Behind its tools, a field robot needs a curtain that stops flying soil yet lets the planted ridge pass underneath.

- It hangs on the flat rear face of a cross member, 630 mm above the ground at the fixings: three M5 threads in a row, 160 mm apart. The member's top is 15 mm higher.
- Measured from the middle thread, a neighbouring sheet begins 190 mm to the right, and a tyre runs 219 mm to the left. Fill the width between them without touching either.
- Ridges are up to 160 mm high, some with young plants. Keep at least 70 mm above the ridge.
- The robot drives forward at 1.1 m/s. Clods and leaves must slide off under the curtain and not fold it inward.
- Sun, mud and washing; 20 a year.

The curtain has to give way, so it is 1.5 mm white polypropylene, cut flat and curved warm over a simple form. The sheet must be a UV-stabilised grade: plain polypropylene turns brittle in the sun and would crack instead of giving way.

If it hung straight, a clod could push its lower edge either way. I let it drop 165 mm, then curve it rearward through 42° on a 300 mm radius, with a straight 55 mm tail. As the robot moves forward, whatever touches it meets a sloping face and is led out underneath. The edge trails 115 mm behind the member and hangs 236 mm above the ground, 76 mm over the highest ridge, where 70 mm is asked. That sets the straight drop: with 183 mm the edge would hang at 218 mm, only 58 mm over that ridge and 12 mm short.

The width is 385 mm, from 185 mm right of the middle thread to 200 mm left. That leaves 5 mm to the next sheet and 19 mm to the tyre. Three 5.5 mm holes, 13 mm below the top edge, take the screws.

The part in CadQuery (millimetres):

```python
"""Rear curtain.

The origin is the middle of the top edge, on the face that lies against the member: 13 mm above the threads and
7.5 mm left of the middle one. +x is forward, +y is left and +z is up.
"""

import math
import cadquery as cq

CLEAR = {3: 3.4, 4: 4.5, 5: 5.5, 6: 6.6, 8: 9, 10: 11}
BEAM_H = 60
BEAM_Z = 585
TUBE = 30
BEAM_TOP = BEAM_Z + BEAM_H / 2
RAIL_Z = BEAM_TOP + TUBE / 2
SKIRT_T, SKIRT_TOP = 1.5, 643
CURTAIN = (385, 165, 300, 42, 55)  # width, drop, radius, sweep, tail
CURTAIN_Y = 107.5
CURTAIN_SCREW_Y = (-60, 100, 260)


def trailing_sheet(width, drop, radius, sweep, tail, screws):
    """A sheet that hangs from its upper edge and curves back."""
    a = math.radians(sweep)
    radii = (radius, radius - SKIRT_T)
    middle = [(r * math.cos(a / 2) - radius, -drop - r * math.sin(a / 2)) for r in radii]
    bend = [(r * math.cos(a) - radius, -drop - r * math.sin(a)) for r in radii]
    ends = [(x - tail * math.sin(a), z - tail * math.cos(a)) for x, z in bend]
    sheet = (
        cq.Workplane("XZ")
        .moveTo(-SKIRT_T, -drop)
        .lineTo(-SKIRT_T, 0)
        .lineTo(0, 0)
        .lineTo(0, -drop)
        .threePointArc(middle[0], bend[0])
        .lineTo(*ends[0])
        .lineTo(*ends[1])
        .lineTo(*bend[1])
        .threePointArc(middle[1], (-SKIRT_T, -drop))
        .close()
        .extrude(width / 2, both=True)
    )
    holes = (
        cq.Workplane("YZ")
        .pushPoints([(y, RAIL_Z - SKIRT_TOP) for y in screws])
        .circle(CLEAR[5] / 2)
        .extrude(-SKIRT_T)
    )
    return sheet.cut(holes)


result = trailing_sheet(*CURTAIN, [y - CURTAIN_Y for y in CURTAIN_SCREW_Y])
```
